A laboratory imager needs a back wall that carries its connections and lets cooling air through. Positions are from the middle of the wall's lower edge, seen from outside, x right, y up, in mm.

- It stands in grooves 2.5 wide. Their floors are 424.5 apart sideways and 319 apart in height.
- Mains inlet: opening 28 x 48 at (−116, 42).
- Two USB sockets: openings 13 x 12 at (150, 40) and (150, 70), M3 screws 14 to either side.
- Fan, 60 square, at (80, 58), M4 screws at ±25.
- An inner mains cover fills x −135 to 37 up to y 76 and takes M4 screws at (−119, 86) and (21, 86). The supply inside it needs air too.
- Two M4 earth studs, pressed in, at (−80, 55) and (−172, 92).
- Above y 110 is the imaging space: no light may enter there.
- 100 a year.

This is a flat wall full of holes, so I laser it from 2 mm aluminium 5052. The sheet fits the 2.5 mm grooves with room for powder coat on both faces. At 422 x 318.5 mm it drops in with a little play and needs no screws of its own to the housing.

All air slots are 4 mm wide, too narrow for a finger. Seven lie over the fan, from 36 to 54 mm long, so that they follow its round opening. Two more blocks of nine slots, each 54 long, let air in: one at x −10 into the supply's compartment and one at x −172 beside it. The highest slot ends at y 81, well below the imaging space.

The openings for inlet and USB have 1 mm corners. Screw holes are 4.5 for M4 and 3.4 for M3. The earth studs get 4 mm holes to be pressed into, and their seats are masked from the powder so that they make contact.

The model, in FreeCAD:

```python
"""Rear panel."""

import FreeCAD as App
import Part
from FreeCAD import Vector

WIDTH = 478
HEIGHT = 347
SIDE_Y = WIDTH / 2
FOOT_H = 12
PAD_T = 2
BASE_Z, BASE_T, TOP_T = FOOT_H + PAD_T, 10, 12
FLOOR_Z = BASE_Z + BASE_T
TOP_Z = HEIGHT - TOP_T
POST = 31.5
PANEL_T = 2
PANEL_LAP = 3.5
GROOVE_DEEP = 4
PANEL_Y = SIDE_Y - POST + PANEL_LAP
PANEL_Z, PANEL_H = FLOOR_Z - GROOVE_DEEP, TOP_Z - FLOOR_Z + GROOVE_DEEP + PANEL_LAP
COVER_Y = -49
COVER_H = 72
COVER_SCREWS = (-70, 70)
COVER_HOLE = 10
COVER_HOLES = [(COVER_Y + y, FLOOR_Z + COVER_H + COVER_HOLE - PANEL_Z) for y in COVER_SCREWS]
INLET = (-116, 42)
INLET_CUT = (28, 48)
EARTHS = [(-80, 55), (-172, 92)]
FAN = (80, 58)
FAN_HOLES = [(FAN[0] + x, FAN[1] + y) for x in (-25, 25) for y in (-25, 25)]
USB, USB_CUT, USB_EARS = [(150, 70), (150, 40)], (13, 12), (-14, 14)
VENT_W, VENTS = 4, [(FAN[0], FAN[1] + 7 * k, 54 - 2 * k * k) for k in range(-3, 4)] + [(x, 14 + 7 * k, 54) for x in (-172, -10) for k in range(9)]  # all below the imaging space
CLEAR = {3: 3.4, 4: 4.5, 5: 5.5, 6: 6.6}


def rounded_box(x, y, width, height, radius):
    box = Part.makeBox(width, height, PANEL_T, Vector(x - width / 2, y - height / 2, 0))
    return box.makeFillet(radius, [e for e in box.Edges if e.BoundBox.ZLength > PANEL_T / 2])


def slot(x, y, length, width):
    r = width / 2
    a = length / 2 - r
    p1, p2 = Vector(x - a, y - r, 0), Vector(x + a, y - r, 0)
    p3, p4 = Vector(x + a, y + r, 0), Vector(x - a, y + r, 0)
    wire = Part.Wire([
        Part.LineSegment(p1, p2).toShape(),
        Part.Arc(p2, Vector(x + a + r, y, 0), p3).toShape(),
        Part.LineSegment(p3, p4).toShape(),
        Part.Arc(p4, Vector(x - a - r, y, 0), p1).toShape(),
    ])
    return Part.Face(wire).extrude(Vector(0, 0, PANEL_T))


panel = Part.makeBox(2 * PANEL_Y, PANEL_H, PANEL_T, Vector(-PANEL_Y, 0, 0))
cuts = []
for size, places in ((INLET_CUT, [INLET]), (USB_CUT, USB)):
    for x, y in places:
        cuts.append(rounded_box(x, y, *size, 1))
for x, y, length in VENTS:
    cuts.append(slot(x, y, length, VENT_W))
for d, places in ((CLEAR[4], FAN_HOLES + COVER_HOLES), (CLEAR[3], [(x + e, y) for x, y in USB for e in USB_EARS]), (4, EARTHS)):
    for x, y in places:
        cuts.append(Part.makeCylinder(d / 2, PANEL_T, Vector(x, y, 0)))

result = panel.cut(cuts)
Part.show(result)
```
